Background: a sewer camera lift has a side link on each side. The link swings on a bush, and the bush sits on a pin that stands out from a 3 mm stainless bracket. Design the pin.

Measured inward from the bracket's inner face:
- Bracket: 6 mm hole. The pin must not turn in it while a nut is tightened.
- Bush: 6 mm bore, 5.3 mm long. It is turned on the pin during setting, then clamped against the bracket by a thin M5 nut, 2.5 mm thick.
- The link pushes with up to 0.7 kN across the pin, 1.7 mm in.
- A toe of the lift's base lies straight before the pin's end, 8.7 mm in. Nothing may touch it.
- During setting, wrenches hold only the bush and the nut.
- Sewage, and 500 pieces a year.

The pin has to hold itself, since the wrenches are on the bush and the nut. It is pressed into the bracket: the seat is 6.02 mm across in a 6 mm hole. A head 9.2 mm across and 1.6 mm high stops it on the outside and takes the nut's pull.

Inside the bracket the shank drops to 5.98 mm, so the bush turns on it without shake. At the bracket's face the link bends it with 0.7 kN × 1.7 mm = 1.2 N m, which is 57 MPa. Stainless 316 carries that and stands the sewage.

The M5 thread starts 5.3 mm in, where the bush ends. A relief 3.8 mm across lies before it, under the bush's inner end, so the nut can close fully. The pin ends 8.4 mm in, 0.3 mm short of the base's toe. It is turned and threaded from bar, faced at the head in a second chucking, and passivated.

CAD program (build123d, mm):

```python
"""Link pin. Z counts outward from the lift's middle plane; the bracket lies from 30 (its inner face) to 33."""

from build123d import *

SNUG = 0.02  # clearance of fitted shanks, and interference of the made press fits
BASE_HALF = 33
PIN_D = 6
REAR_BUSH_Y = 24.7
BRACKET_Y = 30
PIN_HEAD, PIN_HEAD_T = 9.2, 1.6
PIN_THREAD = 5
PIN_END = 21.6
PIN_RELIEF = (3.8, 1.6)


def outline_of(points, radii=None):
    """A polygon; radii gives the corners that are rounded, by their number."""
    with BuildSketch() as shape:
        with BuildLine():
            Polyline(*points, close=True)
        make_face()
        for k, r in (radii or {}).items():
            fillet(shape.vertices().sort_by_distance(Vector(*points[k]))[0], r)
    return shape.sketch


def lathe_shape(profile):
    """Turns a profile of (radius, z) about Z."""
    revolve(Plane.XZ * outline_of(profile), Axis.Z)


def link_pin_profile():
    major, relief, fitted, seat = PIN_THREAD / 2, PIN_RELIEF[0] / 2, (PIN_D - SNUG) / 2, (PIN_D + SNUG) / 2
    head, top, shoulder = PIN_HEAD / 2, BASE_HALF + PIN_HEAD_T, REAR_BUSH_Y + PIN_RELIEF[1]
    return [(0, PIN_END), (major - 0.5, PIN_END), (major, PIN_END + 0.5), (major, REAR_BUSH_Y), (relief, REAR_BUSH_Y), (relief, shoulder), (fitted - 0.2, shoulder), (fitted, shoulder + 0.2),
            (fitted, BRACKET_Y), (seat, BRACKET_Y + 0.3), (seat, BASE_HALF), (head, BASE_HALF), (head, top - 0.3), (head - 0.3, top), (0, top)]


with BuildPart() as pin:
    lathe_shape(link_pin_profile())

result = pin.part
```
